Each tooth of a twelve-tooth servo motor stator carries one of these, 36,000 a year, and it must give 355 ampere-turns at 14.8 A rms continuously, with 42 A for a second. From the motor's axis, with the tooth along x, it lies between x = 36 and 56 mm, outside an insulated core whose faces are at y = ±5.85 mm and inside lines 15° either side of the tooth; the stack is 152.6 mm long, with rounded end caps of 5.6 mm radius. Both ends of the winding must stand upright at the rear, 26.5 mm beyond the stack, at (37.35, 6.8) and (54.63, -10.64), and the coil is pushed on to its tooth ready-made and then potted.

355 ampere-turns at 14.8 A are 24 turns. The slot has room for copper wire of 1.8 mm, which carries 14.8 / 2.54 = 5.8 A/mm².

The space narrows toward the axis, so the layers hold ten, eight and six turns, and the missing turns are those nearest the bore. With three layers the wire starts at the inner end and finishes at the outer end, where the two leads are wanted.

One enamelled wire is wound on the bobbin, off the stator, so every turn can be laid in its place at a pitch of 1.92 mm. That just takes the thickest wire the standard allows, 1.91 mm over its enamel.

At the front the turns cross squarely over the end cap. All steps from turn to turn and from layer to layer are at the rear, where the outer turns rise by up to 3.9 mm to bridge those below.

CAD program (FreeCAD, mm):

```python
"""Coil. Twenty-four turns round the tooth that lies along x; z = 0 is the front of the stack, and both leads stand out at the rear."""

import math

import FreeCAD as App
import Part
from FreeCAD import Vector

STACK_AT = 50
SHEETS = 436
SHEET_T = 0.35
CORE_L = SHEETS * SHEET_T
STACK_END = STACK_AT + CORE_L
OVERHANG = 3
WIRE_D, WIRE_PITCH, LAYERS = 1.8, 1.92, (10, 8, 6)      # turns in each layer
WIRE_TOLERANCE = 0.02
FIRST_TURN, INNER_LAYER = 37.35, 6.8
LIFTS = (0, 1.2, 2.2, 3.9, 3.9)                         # at the rear, layers and the crossovers between them bridge each other
START_LEAD = (FIRST_TURN, INNER_LAYER)
TRAY_AT = STACK_END + 19
TRAY_FLOOR = 1.5
TAB_H = 6
LINK_AT = TRAY_AT + TRAY_FLOOR
LEAD_END = LINK_AT + TAB_H


def coil_course():
    """Where the wire lies in the slots (x, y), in the order of winding, and the z at which it turns from each run into the next."""
    rows = [FIRST_TURN + k * WIRE_PITCH for k in range(LAYERS[0])]
    course = [(layer, x, side) for layer, count in enumerate(LAYERS) for x in rows[-count:][::(-1) ** layer] for side in (1, -1)]
    turns = [CORE_L + OVERHANG + LIFTS[a[0] + b[0]] if k % 2 else -OVERHANG for k, (a, b) in enumerate(zip(course, course[1:]))]
    return [(x, side * (INNER_LAYER + layer * WIRE_PITCH)) for layer, x, side in course], turns


runs, turns = coil_course()
lead = LEAD_END - STACK_AT
edges = []
for k, (run, a, b) in enumerate(zip(runs, [lead, *turns], [*turns, lead])):
    start, end = Vector(*run, a), Vector(*run, b)
    edges.append(Part.LineSegment(start, end).toShape())
    if k < len(turns):
        following = Vector(*runs[k + 1], b)
        radius = (following - end).Length / 2
        apex = (end + following) * 0.5 + Vector(0, 0, math.copysign(radius, b - a))
        edges.append(Part.Arc(end, apex, following).toShape())
wire = Part.Wire(edges)

section = Part.Circle(Vector(*START_LEAD, lead), Vector(0, 0, 1), (WIRE_D + WIRE_TOLERANCE) / 2)
coil = wire.makePipeShell([Part.Wire([section.toShape()])], True, False)

result = coil
Part.show(result)
```
